On a rotary table's handwheel shaft, a graduated dial turns on a hub so that it can be zeroed. Fingers alone must lock it again.

- Thread: M6, radial, through the dial's grip ring, from 75 mm diameter down to 52.
- Below that, a 6.6 mm clear hole leads to the hub, where a sunk track 38 mm in diameter and 8 mm wide is meant to be pressed on.
- The dial's own rim, 108 mm in diameter, stands beside the grip ring; the part should not reach beyond it.
- Half a turn must free the dial.
- Used many times a day with oily fingers. 40 a year.

From the grip ring's surface to the track is (75 − 38) / 2 = 18.5 mm. The screw is 20.5 mm long under its head, so the tip bears on the track with the head still 2 mm clear and never jammed against the ring.

Fingers give about 0.3 N·m, which makes 0.3 / (0.2 × 0.006) = 250 N at the tip. With friction there and on the hub's opposite side, that holds over 1 N·m, plenty for a dial that only has to stay put.

The head is 14 mm across and 7 high, with a straight knurl for oily fingers. Its top stands 46.5 mm from the shaft's axis, inside the dial's 54. The tip is bevelled to 4.4 mm, so any burr it raises stays in the sunk track. It is turned, threaded and knurled from C45 bar, then blackened.

CAD program (CadQuery, mm):

```python
"""Dial lock screw. Knurled; its tip bears on the dial hub once the dial is zeroed.

z = 0 is the underside of its head, 39.5 mm from the shaft's axis, and z runs outward."""

import math
import cadquery as cq

COARSE = {4: 0.7, 5: 0.8, 6: 1, 8: 1.25, 10: 1.5, 12: 1.75, 16: 2}
RELIEF_PITCHES = 1.6
DIAL_GRIP_D = 75
DIAL_LOCK_D = 14
DIAL_LOCK_H = 7
DIAL_LOCK_GAP = 2
FLUTE_PITCH, FLUTE_DEPTH = 1.2, 0.3  # DIN 82 straight knurl on the head
DIAL_TRACK_D = 38


def turn(*corners):
    """Revolves a section of (radius, z) about z."""
    return cq.Workplane("XZ").polyline(corners).close().revolve(360, (0, 0), (0, 1))


def ring(outer, inner, z0, z1, edge=0.5):
    """A turned ring or, with no bore, a rod; its outer edges are broken."""
    r = outer / 2
    return turn((inner / 2, z0), (r - edge, z0), (r, z0 + edge), (r, z1 - edge), (r - edge, z1), (inner / 2, z1))


def stud(d, shoulder, tip):
    """A threaded end, relieved at its shoulder and chamfered at its tip."""
    step = math.copysign(COARSE[d], tip - shoulder)
    root, relief = d / 2 - 0.8 * COARSE[d], shoulder + RELIEF_PITCHES * step
    return turn((0, shoulder), (root, shoulder), (root, relief), (d / 2, relief + 0.8 * step), (d / 2, tip - 0.8 * step), (root, tip), (0, tip))


def knurled_head(d, height, edge):
    """A thumb screw's head, with a rolled straight knurl."""
    flutes = (
        cq.Workplane("XY")
        .polarArray(d / 2, 0, 360, round(math.pi * d / FLUTE_PITCH))
        .polygon(4, 2 * FLUTE_DEPTH)
        .extrude(height)
    )
    return ring(d, 0, 0, height, edge).cut(flutes)


length = (DIAL_GRIP_D - DIAL_TRACK_D) / 2 + DIAL_LOCK_GAP
result = knurled_head(DIAL_LOCK_D, DIAL_LOCK_H, 1).union(stud(6, 0, -length))
```
